Two per pump, 8,000 a year: each closes a diaphragm's wet side and joins it to inlet and outlet. From the pump's middle and shaft axis, the centre section offers a 170 mm socket with its flat floor at 57 mm. The diaphragm has a 6.5 mm bead at 78.5 mm radius and a 2.4 mm web. The 94 mm moving plate's rim reaches 88.4 mm, its 19 mm hexagon 105.4 mm. The outlet face lies 90.5 mm out and 71.5 mm up, the inlet face 110 mm out and 85 mm down, both facing outward at 45°. The outlet face covers a 34 mm seat with an 18 mm bore. Behind the inlet face sit a seat 33.9 mm across and 7 mm thick and a 25 mm rubber ball that lifts 6 mm and must pass 3.2 mm grit. Pressure is 8.6 bar, and each port is pushed inward with about 10.5 kN.

The chamber is a pressure dome and a strut between its two ports. I choose A356 aluminium, gravity die cast and heat treated to T6, with a slide for the inside and a sand core for the ball cage. The end wall is about 9 mm thick on the axis and clears the hexagon by 2.5 mm. Level outside ribs stiffen the dome and draw cleanly from the die.

The rim has a tongue 169.8 mm across that stands 2 mm beyond the land. When it bottoms, the 3.4 mm deep groove holds the bead at 5.4 mm, a 17% squeeze. The web is held at 2 mm.

Four cast ribs guide the ball with 1.2 mm a side and cross above it as its stop. The cage bore of 31.6 mm leaves 3.3 mm round a centred ball. The port faces and the 34 mm seat pocket are milled square to their 45° axes.

CAD program (FreeCAD, mm):

```python
"""Liquid chamber."""

import math
import FreeCAD as App
import Part
from FreeCAD import Vector

DRAFT = 1.2  # the large castings part in the upright plane through the shaft
STOCK = 1.5  # on cast faces that are machined
EDGE_R = 1.5
RIM_R = 87.5
RIM_IN_R = 71
SEAM_X = 60
SEAM = 1.2
JOINT_X, LAND_GAP, LAND_R, LAND_ROUND = 58, 2, 73, 3  # two rounded lands pinch the diaphragm inside its bead
FLANGE_X, CHAMBER_X = JOINT_X - LAND_GAP / 2, JOINT_X + LAND_GAP / 2
BEAD_R = 78.5
GROOVE_W = 8
GROOVE_DEPTH = 3.4
GROOVE_CORNER = 0.5
SOCKET_R, TONGUE_PLAY = 85, 0.1  # the chamber's tongue centres it and bottoms in this socket, which sets the squeeze
PAD_RISE = 6
HEX_H = 24
SPIGOT_H = 2.8
OUTER_X = JOINT_X + PAD_RISE + SPIGOT_H / 2
STROKE = 32
RIB_T = 8.5
UPPER = App.Placement(Vector(90.5, 0, 71.5), App.Rotation(Vector(0, 1, 0), 45))
LOWER = App.Placement(Vector(110, 0, -85), App.Rotation(Vector(0, 1, 0), -45))
BOSS_R, SPOT_R = 21, 22.5
BALL_D, BALL_LIFT, BALL_PLAY, CAGE_R, BAR_W = 25, 6, 1.2, 15.8, 4.5  # the rated solids pass the lifted ball, and the cored ribs clear it when it is warm and swollen
SEAT_D = 34
SEAT_H = 7
SEAT_BORE = 18
SEAT_MOUTH = 24
SEAT_ANGLE = 40
BALL_Z = SEAT_H + BALL_D / 2 / math.sin(math.radians(SEAT_ANGLE)) - SEAT_MOUTH / 2 / math.tan(math.radians(SEAT_ANGLE))
BAR_Z = BALL_Z + BALL_LIFT + BALL_D / 2
SKIRT_X = (125, 132)
BRACKET_Y = 48


def outline(points):
    """A polygon; a third number rounds that corner."""
    corners = [Vector(point[0], point[1], 0) for point in points]
    stops = []
    for i, point in enumerate(points):
        corner = corners[i]
        if len(point) == 2:
            stops.append([corner])
            continue
        radius = point[2]
        before = (corners[i - 1] - corner).normalize()
        after = (corners[(i + 1) % len(corners)] - corner).normalize()
        half = before.getAngle(after) / 2
        length = radius / math.tan(half)
        inward = (before + after).normalize()
        stops.append([corner + before * length, corner + inward * (radius / math.sin(half) - radius), corner + after * length])
    edges = []
    for i, stop in enumerate(stops):
        edges.append(Part.LineSegment(stops[i - 1][-1], stop[0]).toShape())
        if len(stop) == 3:
            edges.append(Part.Arc(*stop).toShape())
    return Part.Face(Part.Wire(edges))


def mirrored(points):
    """The corners of a symmetric outline, from those of its right half."""
    return points + [(-x, *rest) for x, *rest in reversed(points) if x]


def turned(points, axis=(0, 1)):
    """The outline (x, z) revolved."""
    solid = outline(points).revolve(Vector(0, 0, 0), Vector(axis[0], axis[1], 0), 360)
    return solid.rotated(Vector(0, 0, 0), Vector(1, 0, 0), 90)


def across(points, length):
    """The polygon (y, z) extruded along +x."""
    wire = Part.makePolygon([Vector(0, y, z) for y, z in points + points[:1]])
    return Part.Face(wire).extrude(Vector(length, 0, 0))


def placed(shape, placement):
    """The shape moved from the origin to a port."""
    shape.Placement = placement.multiply(shape.Placement)
    return shape


def middle(edge):
    """The point halfway along an edge."""
    return edge.valueAt(edge.getParameterByLength(edge.Length / 2))


def rib(points, z):
    """A level rib with the outline (x, y), which thins away from the parting."""
    tip = RIB_T / 2 - RIM_R * math.tan(math.radians(DRAFT))
    section = across(mirrored([(0, z - RIB_T / 2), (RIM_R, z - tip), (RIM_R, z + tip), (0, z + RIB_T / 2)]), SKIRT_X[1])
    plate = outline(points).translated(Vector(0, 0, z - RIB_T)).extrude(Vector(0, 0, 2 * RIB_T)).common(section)
    edges = [
        edge for edge in plate.Edges
        if abs(edge.tangentAt(edge.FirstParameter).z) < 0.5  # not the upright ones
        and abs(edge.CenterOfMass.y) > 0.01  # all but the ridges on the parting
    ]
    return plate.makeFillet(1, edges)


def joint(body, part):
    """The part joined to the body, and the edges where the two meet."""
    old = Part.Compound([edge for edge in body.Edges + part.Edges if not edge.Degenerated])

    def is_new(edge):
        return not edge.Degenerated and Part.Vertex(middle(edge)).distToShape(old)[0] > 0.001

    joined = body.fuse(part)
    return joined, [edge for edge in joined.Edges if is_new(edge)]


def rim_cut(corners):
    """What is machined off a rim whose land lies at x = 0 and looks along +x; corners are (x, r), from the land outward."""
    edge, top = LAND_R - LAND_ROUND, 8
    return turned([(top, edge - 0.5), (-2 * LAND_ROUND, edge - 0.5), (-2 * LAND_ROUND, edge), (0, edge, LAND_ROUND), *corners,
                   (corners[-1][0], RIM_R + 1), (top, RIM_R + 1)], (1, 0))


def liquid_room():
    """The inside of a chamber."""
    start, floor = FLANGE_X - STOCK, OUTER_X + HEX_H + STROKE / 2 + 2.5
    return turned([(start - 10, 0), (floor, 0), (floor, 14, 2), (102.5, 17, 3), (98, 35, 10), (91.5, 49, 4), (86, 58, 8), (72, 69, 6),
                   (start, RIM_IN_R), (start - 10, RIM_IN_R + 0.5)], (1, 0))


def ball_cage(top):
    """Four ribs that guide a ball, and cross above it as its stop."""
    guide, start = BALL_D / 2 + BALL_PLAY, SEAT_H - STOCK
    length = 2 * BOSS_R - 6
    tip = BAR_W / 2 - (top - start) * math.tan(math.radians(1))
    bar = across([(-tip, start), (tip, start), (BAR_W / 2, top), (-BAR_W / 2, top)], length).translated(Vector(-length / 2, 0, 0))
    return (
        bar.fuse(bar.rotated(Vector(0, 0, 0), Vector(0, 0, 1), 90))
        .cut(turned([(0, 0), (guide + 0.25, 0), (guide - 0.25, BAR_Z, 8), (0, BAR_Z)]))
    )


def lower_cage():
    """The lower ball's pocket, which opens into the chamber on all sides of the stop."""
    pocket = Part.makeCylinder(CAGE_R, 55, Vector(0, 0, -12)).cut(ball_cage(45))
    return placed(pocket, LOWER)


def chamber_casting():
    start = FLANGE_X - STOCK
    chamber = turned([(start - STOCK, 0), (117, 0), (115, 27, EDGE_R), (110, 28, EDGE_R), (108, 49.5, 2), (98.5, 52, EDGE_R), (97.5, 57, 4),
                      (87.5, 80, 4), (86.5, RIM_R, EDGE_R), (start, RIM_R), (start - STOCK, RIM_IN_R - 1)], (1, 0))
    # pad of the upper port
    side_x = 108 - BRACKET_Y * math.tan(math.radians(DRAFT))
    pad = outline([(76, -BRACKET_Y), (side_x, -BRACKET_Y), (108, 0), (side_x, BRACKET_Y), (76, BRACKET_Y)])
    pad = pad.translated(Vector(0, 0, 44)).extrude(Vector(0, 0, RIM_R - 44)).common(
        across([(-24, 42), (24, 42), (42, 75), (0, 84), (-42, 75)], SKIRT_X[0])
    )
    boss = turned([(0, -2 * STOCK), (BOSS_R, -STOCK), (BOSS_R, 45), (0, 45)])
    chamber = chamber.fuse(pad).fuse(placed(boss, LOWER))
    for side in (1, -1):
        side_rib = rib([(84, 30 * side), (107, 30 * side), (106.5, 53 * side, 3), (89, 84.5 * side, 1.5), (84, 85.5 * side)], 0)
        chamber, edges = joint(chamber, side_rib)
        chamber = chamber.makeFillet(1, edges)
    chamber = chamber.fuse(rib([(84, -71), (89.5, -70, 2), (111, -33, 5), (112, 0, 50), (111, 33, 5), (89.5, 70, 2), (84, 71)], 44))
    low_rib = rib([(78, -47), (90, -46.5, 10), (109, -41, 4), (116, 0, 30), (109, 41, 4), (90, 46.5, 10), (78, 47)], -70)
    chamber, edges = joint(chamber, low_rib)
    edges = [edge for edge in edges if middle(edge).z > -67 and abs(middle(edge).y) > BOSS_R + 1]
    chamber = chamber.makeFillet(6, edges)
    return chamber.cut(liquid_room()).cut(lower_cage())


near, far, outside = BEAD_R - GROOVE_W / 2, BEAD_R + GROOVE_W / 2, SOCKET_R - TONGUE_PLAY
groove = [(0, near - GROOVE_CORNER), (-GROOVE_CORNER, near), (-GROOVE_DEPTH, near, GROOVE_CORNER), (-GROOVE_DEPTH, far, GROOVE_CORNER)]
tongue = [(LAND_GAP, far), (LAND_GAP, outside - GROOVE_CORNER), (LAND_GAP - GROOVE_CORNER, outside), (CHAMBER_X - SEAM_X - SEAM / 2, outside)]
chamber = (
    chamber_casting()
    .cut(rim_cut(groove + tongue).rotated(Vector(0, 0, 0), Vector(0, 0, 1), 180).translated(Vector(CHAMBER_X, 0, 0)))
    .cut(placed(Part.makeBox(70, 130, 30, Vector(-35, -65, 0)), UPPER))
    .cut(placed(Part.makeCylinder(SEAT_BORE / 2, 25, Vector(0, 0, -25)), UPPER))
    .cut(placed(Part.makeCylinder(SPOT_R, 5, Vector(0, 0, -5)), LOWER))
    .cut(placed(Part.makeCylinder(SEAT_D / 2, SEAT_H), LOWER))
)

result = chamber
Part.show(result)
```
